- Pivot for one end of a gas cylinder that balances a robot arm.
- Stands out from a milled face on an iron casting, the datum. The casting has a 40 mm bore, 57 deep.
- Carries a sealed roller bearing, 40 × 80 × 28, whose middle lies 21 mm out from the face. Its housing must clear the casting.
- The bearing is fitted by hand on the finished robot and comes off for repair. A 6 mm plate with an M12 screw keeps it on.
- Pull across the pin: 36 kN on quick strokes, 47 kN at worst when hot and overfilled. The eye swings with every cycle.
- Dust and damp; 2,000 a year.

The pin is a short cantilever. Behind the chamfer at the bore's mouth, 1.5 mm inside the casting's face, 47 kN × 22.5 mm gives 1,060 N m; a 40 mm section has 6,280 mm³, so the bending stress is 168 MPa. Quenched and tempered 42CrMo4 yields at 650 MPa or more in this size, so the pin won't bend.

Repeated loading rules out a sharp corner between seat and collar, just where the bending is highest. Quick strokes would give 36 kN × 21 mm / 6,280 mm³ = 120 MPa there, and a sharp corner can treble that to 360 MPa. This steel bears some 400 MPa in reversed bending when polished, and less as turned. So the corner has a radius of 1 mm. The casting's designer is asked for a chamfer of 1.5 mm at the bore's mouth to clear it; without that the collar wouldn't reach the face. The lever is then 22.5 mm and the stress 129 MPa, which the radius raises about 2.2 times, to 284 MPa. At 47 kN the same sum gives 370 MPa, still well below yield. The edge of the press fit, just inside the chamfer, is harder on the pin than the radius. The iron chafes it there, which weakens it about 2.6 times, turned surface included: 129 MPa then counts as 335 MPa. That is 16% under the 400 MPa, so with the radius and the chamfer the pin bears the quick strokes.

It is turned from bar. The seat, 55 mm long and 40.06 across, is pressed into the casting. A collar 50 mm across and 7 thick stops it at the face and holds the bearing off the iron.

A bearing's 40 mm bore may be up to 0.012 mm under size, so on a journal of 39.99 mm the smallest rings would be 0.002 mm tight. The journal is drawn at 39.98 mm and ground to between 39.970 and 39.985 mm, so every ring slides on by hand. A ring with that fit can creep, so the journal is ground, and is checked for wear when the bearing comes off. The M12 thread has 22 mm of depth, and its drilled hole ends before the highly stressed section at the face.

CAD program (CadQuery, mm):

```python
"""Balancer pin."""

import cadquery as cq

PITCH = {3: 0.5, 4: 0.7, 5: 0.8, 6: 1, 8: 1.25, 10: 1.5, 12: 1.75, 16: 2, 24: 3}
DRILL_POINT = 0.3  # of the diameter, at 118 degrees

PIN, PIN_SEAT, PIN_COLLAR, PIN_BEARING = 40, 55, 7, (80, 28)
PIN_END = PIN_COLLAR + PIN_BEARING[1]
PIN_TIGHT, PIN_JOURNAL = PIN + 0.06, PIN - 0.02  # the journal is ground to between 39.970 and 39.985
PIN_FILLET = 1  # between seat and collar; a chamfer of 1.5 at the mouth of the casting's bore clears it

# retaining screw
size, thread = 12, 22
drill = size - PITCH[size]
depth = thread + 3 * PITCH[size]

pin = (
    cq.Workplane("XZ")
    .moveTo(0, -PIN_SEAT)
    .lineTo(PIN / 2 - 1, -PIN_SEAT)
    .lineTo(PIN_TIGHT / 2, 3 - PIN_SEAT)
    .lineTo(PIN_TIGHT / 2, -PIN_FILLET)
    .tangentArcPoint((PIN_FILLET, PIN_FILLET), relative=True)
    .lineTo(25, 0)
    .lineTo(25, PIN_COLLAR)
    .lineTo(PIN_JOURNAL / 2, PIN_COLLAR)
    .lineTo(PIN_JOURNAL / 2, PIN_END - 1)
    .lineTo(PIN / 2 - 1, PIN_END)
    .lineTo(0, PIN_END)
    .close()
    .revolve(360, (0, 0, 0), (0, 1, 0))
)

retaining_screw = (
    cq.Workplane("XZ", origin=(0, 0, PIN_END))
    .polyline([
        (0, -depth - DRILL_POINT * drill),
        (drill / 2, -depth),
        (drill / 2, -thread),
        (size / 2, -thread),
        (size / 2, 0),
        (0, 0),
    ])
    .close()
    .revolve(360, (0, 0, 0), (0, 1, 0))
)

result = pin.cut(retaining_screw)
```
